Please close the gap round a motor that stands half out of a robot's elbow. Sanding dust must not get into the pocket behind it.

All heights are from the housing's machined face, outward. The housing there is a round boss of 170 mm with a 140 mm pocket, and has four M4 threads on a 154 mm circle. The motor's 76 mm round brake comes up through the middle, and further out sits a square encoder cap, 75 mm over its rounded corners. A rubber V-ring is stretched on the brake; its lip, 86 to 88 mm across, wants a flat face looking inward at 17 mm.

Fitters take the cover off over the encoder with the motor in place. No load beyond knocks and a leaning hand. It is seen from the front, beside painted castings. 1,200 a year.

The cover is a dished ring, thick at the rim for screws and thin toward the middle. A spinning would have one thickness throughout and need added bosses. A gravity die gives both in A356, and it takes the same paint as its neighbours.

The opening is 77.5 mm at its narrowest: 0.75 mm clear of the brake all round, and still wide enough for the 75 mm encoder cap. Dust that enters the gap meets the V-ring. Its lip bears on the inner ledge, which I put at 17 mm; the ring's top is at 22, so 5 mm of metal lies over the seal.

The rim is about 16 mm wide, from 138 to 170 mm, and covers the pocket's edge without standing over the boss. Only this face and the screw holes are machined. Four M4 heads sit in 7.5 mm counterbores with 5 mm of metal under them, so nothing stands out of the sloping crown. Rounded corners help the metal flow and the part leave the die.

The model, in CadQuery:

```python
"""Motor ring."""

import cadquery as cq

ELBOW_BOSS = 172
POCKET = 140
RING_BOLTS = 154  # pitch circle of the four M4 screws
HOLE, BORE = 4.5, 7.5
GRIP, SINK = 5, 12


def motor_ring_cast():
    steps = [(POCKET - 2, -2), (ELBOW_BOSS - 2, -2), (ELBOW_BOSS - 3, 8), (104, 22), (77.5, 22), (78, 17), (102, 17), (POCKET - 3, 9)]
    cover = (
        cq.Workplane("XZ")
        .polyline([(d / 2, z) for d, z in steps])
        .close()
        .revolve(360, (0, 0), (0, 1))
    )
    for across, radius in [(ELBOW_BOSS - 3, 4), (104, 10), (102, 8), (POCKET - 3, 3)]:
        cover = (
            cover.edges("%CIRCLE")
            .filter(lambda e: abs(e.radius() - across / 2) < 1e-3)
            .fillet(radius)
        )
    return cover


face_off = cq.Workplane("XY", origin=(0, 0, -15)).rect(200, 200).extrude(15)

cover = (
    motor_ring_cast()
    .cut(face_off)
    .copyWorkplane(cq.Workplane("XY", origin=(0, 0, GRIP + SINK)))
    .polarArray(RING_BOLTS / 2, 45, 360, 4)
    .cboreHole(HOLE, BORE, SINK, GRIP + SINK)
)

result = cover
```
